When a two-wheeled robot with a rear castor brakes hard, its nose may dip, and this part must catch it and slide. The datum is a 4.5 mm hole in the 6 mm deck, on the centre line and 76 mm ahead of the axle; the deck's underside there is 41 mm above the floor. In normal running the part must not touch, even where a 1 in 12 ramp begins at the wheels or a 5 mm cable cover passes below. A screw head with a 7 mm washer sits under the deck, 14.5 mm ahead of the hole and 7 mm to its right. At worst the robot's whole 21 N rests on the part while it slides over indoor floors. Six are needed each year.

At 76 mm from the axle a 1 in 12 ramp has risen about 6.3 mm. A length of 33 mm leaves 8 mm to the floor, which clears the ramp and the cable cover.

Acetal slides well and doesn't scratch floors, and a round part can be turned from rod in small numbers. The body is 18 mm across, which keeps more than 3 mm from the neighbouring washer. The last 8 mm narrows to 14 mm and ends in a 6 mm radius, so that the nose rides over joints in the floor instead of catching.

With a friction of 0.3, sliding gives 21 × 0.3 × 33 = 208 N mm at the deck. The part touches only once the nose has dipped 8 mm in 76, about 6°, and the floor's 21 N then also pushes it rearward, which adds 21 × 8 / 76 × 33 = 73 N mm. The seat's radius is 8.5 mm, and about 20 N press the part against the deck, 1.6 mm ahead of its middle, which takes up 20 × (8.5 + 1.6) = 202 N mm. The screw has to hold the rest, (208 + 73 − 202) / 8.5 = about 9 N.

One blind M4 thread, 11 mm deep, takes a screw from above. The nose stays unbroken.

CAD program (OpenSCAD, mm):

```openscad
// Skid. The face that bears on the deck lies on z = 0, and the nose points up.

$fn = 96;

PITCH = 0.7;  // M4
SKID_D = 18;
SKID_L = 33;
SKID_RIM = 25;
SKID_NOSE_R = 7;
SKID_TIP_R = 6;
SKID_THREAD = 11;
SKID_DRILL = 14;
SKID_CHAMFER = 0.5;
eps = 0.01;

module profile() {
    r = SKID_D / 2;
    c = SKID_CHAMFER;
    steps = $fn / 4;
    polygon(concat(
        [
            [0, 0],
            [r - c, 0],
            [r, c],
            [r, SKID_RIM - c],
            [r - c, SKID_RIM],
            [SKID_NOSE_R, SKID_RIM]
        ],
        [for (i = [0:steps]) let (a = 90 * i / steps) [
            SKID_NOSE_R - SKID_TIP_R + SKID_TIP_R * cos(a),
            SKID_L - SKID_TIP_R + SKID_TIP_R * sin(a)
        ]],
        [[0, SKID_L]]
    ));
}

module skid() {
    difference() {
        rotate_extrude() profile();
        translate([0, 0, -eps]) cylinder(r = 2, h = SKID_THREAD + eps);  // M4
        translate([0, 0, -eps]) cylinder(r = (4 - PITCH) / 2, h = SKID_DRILL + eps);
    }
}

skid();
```
